Two upright frame plates of a small tracked robot stand 88 mm apart, and this piece ties them together and carries the user's equipment on top. Taking its top face as datum, each plate offers two M4 holes on the piece's centreline, 14 and 24 mm down. The user's boards have M3 holes on a 15 mm pitch across the frame, and a bundle of leads up to 8 mm thick must pass through the middle of the top.

In the worst case all of the 5 kg payload, 49 N, rests at mid-span on one piece. A motor and its socket leave 18 mm free on one side of the centreline, and nothing may hang more than 32 mm below the top. It is used indoors; 4,000 are needed a year.

A channel does the whole job in one piece: a flat top for the boards and two legs that lie against the plates. It is laser-cut from 3 mm 5052-H32, which takes a 3 mm inside bend without cracking, and bent twice.

The width is 25 mm. The 10 mm hole for the leads leaves 15 mm at mid-span, so the stress is 49 × 88 / 4 / (15 × 3² / 6) = 48 MPa, against a yield of about 190 MPa. Four 3.2 mm holes, 15 and 30 mm each side of the middle, take the boards.

The legs reach 29 mm down, 5 mm past the lower screws. The bends end 6 mm below the top, so a nut on the upper screw still sits on flat metal. Two screws clamp each leg flat on its plate, which keeps the frame square.

The part in build123d (millimetres):

```python
"""Cross bracket. The top lies at z = 0 and the legs point down."""

from build123d import *

FRAME_INSIDE = 88
GRID_UP = 10
BRACKET_W, BRACKET_T, BRACKET_LEG = 25, 3, 29
BRACKET_BEND = 3  # inside radius
BRACKET_RISE = 14  # its top above the upper screws
DECK_HOLE, DECK_PITCH, CABLE_HOLE = 3.2, 15, 10
M4_CLEAR = 4.5
PLATE_X = FRAME_INSIDE / 2


def span(x0, x1, y0, y1):
    """A rectangle between two corners."""
    return [(x0, y0), (x1, y0), (x1, y1), (x0, y1)]


with BuildPart() as bracket:
    with BuildSketch(Plane.XZ) as section:
        Polygon(*span(-PLATE_X, PLATE_X, -BRACKET_LEG, 0), align=None)
        fillet(section.vertices().group_by(Axis.Y)[-1], BRACKET_BEND + BRACKET_T)
        with Locations((0, -BRACKET_T - BRACKET_LEG)):
            RectangleRounded(FRAME_INSIDE - 2 * BRACKET_T, 2 * BRACKET_LEG, BRACKET_BEND, mode=Mode.SUBTRACT)
    extrude(amount=BRACKET_W / 2, both=True)
    with GridLocations(DECK_PITCH, 0, 5, 1):
        Hole(DECK_HOLE / 2, BRACKET_T)
    Hole(CABLE_HOLE / 2, BRACKET_T)
    with BuildSketch(Plane.YZ):
        with Locations((0, -BRACKET_RISE), (0, -BRACKET_RISE - GRID_UP)):
            Circle(M4_CLEAR / 2)
    extrude(amount=PLATE_X, both=True, mode=Mode.SUBTRACT)

result = bracket.part
```
